Design the small gear for a toy drone's motor. The motor's front face is the datum. Its smooth steel shaft is 1 mm across and stands out 5 mm, through a nose that stands out 0.5 mm.

The pinion drives a PA6 gear of 32 teeth, module 0.3, 20°, profile shift −0.2, on centres of 6.95 mm. The reduction wanted is close to 2.3. The gear's 2 mm face lies 2 to 4 mm from the datum, and it is slid into mesh from the shaft's free end after the motor is fitted. The motor goes into its housing with the pinion on, through a 5.4 mm hole.

It runs at up to 31,000 rpm and 1.6 mN m. A jammed rotor raises that to 4 mN m for 50 ms. Expect damp air and a warm shaft. 400,000 are needed each year.

Fourteen teeth give 32/14 = 2.29. A profile shift of +0.2 balances the gear's −0.2 and thickens the small teeth at the root. The outside is 4.9 mm, which passes the 5.4 mm hole.

The shaft is smooth, so the bore alone must hold. I mould it in acetal, which takes up little water and does not swell loose as nylon can. The bore is 0.95 mm, and the pinion is 4.1 mm long, twice the gear's face, to gain grip. Even if creep leaves only 10 MPa on the shaft, friction at 0.15 holds 0.15 × 10 × π × 1² × 3.8 / 2 = 9 mN m, over twice the jammed torque.

It is pressed on until flush with the shaft's end, which leaves 0.4 mm to the motor's nose. The bore has a lead-in on the motor's side. At the free end the teeth are chamfered, so that the gear finds its way in.

The part in CadQuery (millimetres):

```python
"""Pinion. The motor's front face lies at z = 15.3, and its shaft points down to z = 10.3."""

import math
import cadquery as cq

MODULE = 0.3
PINION_TEETH = 14
SHIFT = 0.2
THINNED = 0.04
TOOTH_LEAD = (0.6, 0.35)  # the teeth are chamfered where they slide into mesh: inward, along the axis
PRESS = 0.05
MOTOR_SHAFT = 1
MOTOR_E = 5
MOTOR_Z = 15.3
PINION_Z, PINION_FACE = MOTOR_Z - MOTOR_E, 4.1  # pressed on until it is flush with the shaft's end


def gear_outline(plane, teeth, shift):
    """Involute teeth of 20 degrees, one of them along +x."""
    pitch_r, pressure = MODULE * teeth / 2, math.radians(20)
    base, root, tip = pitch_r * math.cos(pressure), pitch_r + MODULE * (shift - 1.25), pitch_r + MODULE * (shift + 1)
    thick = MODULE * (math.pi / 2 + 2 * shift * math.tan(pressure)) - THINNED

    def point(r, tooth, side):
        roll = math.acos(min(base / r, 1))
        angle = 2 * math.pi * tooth / teeth + side * (thick / 2 / pitch_r + math.tan(pressure) - pressure - math.tan(roll) + roll)
        return r * math.cos(angle), r * math.sin(angle)

    radii = [root + (tip - root) * k / 4 for k in range(5)]
    outline = plane.moveTo(*point(root, 0, -1))
    for k in range(teeth):
        if k > 0:
            outline = outline.lineTo(*point(root, k, -1))
        outline = (
            outline.spline([point(r, k, -1) for r in radii[1:]], includeCurrent=True)
            .lineTo(*point(tip, k, 1))
            .spline([point(r, k, 1) for r in radii[-2::-1]], includeCurrent=True)
        )
    return outline.close()


def pressed_bore(shaft, z0, z1, tight=PRESS):
    """A bore that grips a shaft, with a lead-in at z0."""
    r, way = (shaft - tight) / 2, math.copysign(1, z1 - z0)
    return (
        cq.Workplane("XZ")
        .polyline([(0, z0), (r + 0.15, z0), (r, z0 + 0.3 * way), (r, z1), (0, z1)])
        .close()
        .revolve(360, (0, 0, 0), (0, 1, 0))
    )


def tooth_chamfer(teeth, shift, z, way):
    """What is left off the teeth at their end z; way: 1 if that is the top."""
    tip, (inward, along) = MODULE * (teeth / 2 + shift + 1), TOOTH_LEAD
    return (
        cq.Workplane("XZ")
        .polyline([(tip - inward, z), (tip + inward, z), (tip + inward, z - 2 * way * along)])
        .close()
        .revolve(360, (0, 0, 0), (0, 1, 0))
    )


pinion = (
    gear_outline(cq.Workplane("XY", origin=(0, 0, PINION_Z)), PINION_TEETH, SHIFT)
    .extrude(PINION_FACE)
    .cut(tooth_chamfer(PINION_TEETH, SHIFT, PINION_Z, -1))
    .cut(pressed_bore(MOTOR_SHAFT, PINION_Z + PINION_FACE, PINION_Z))
)

result = pinion
```
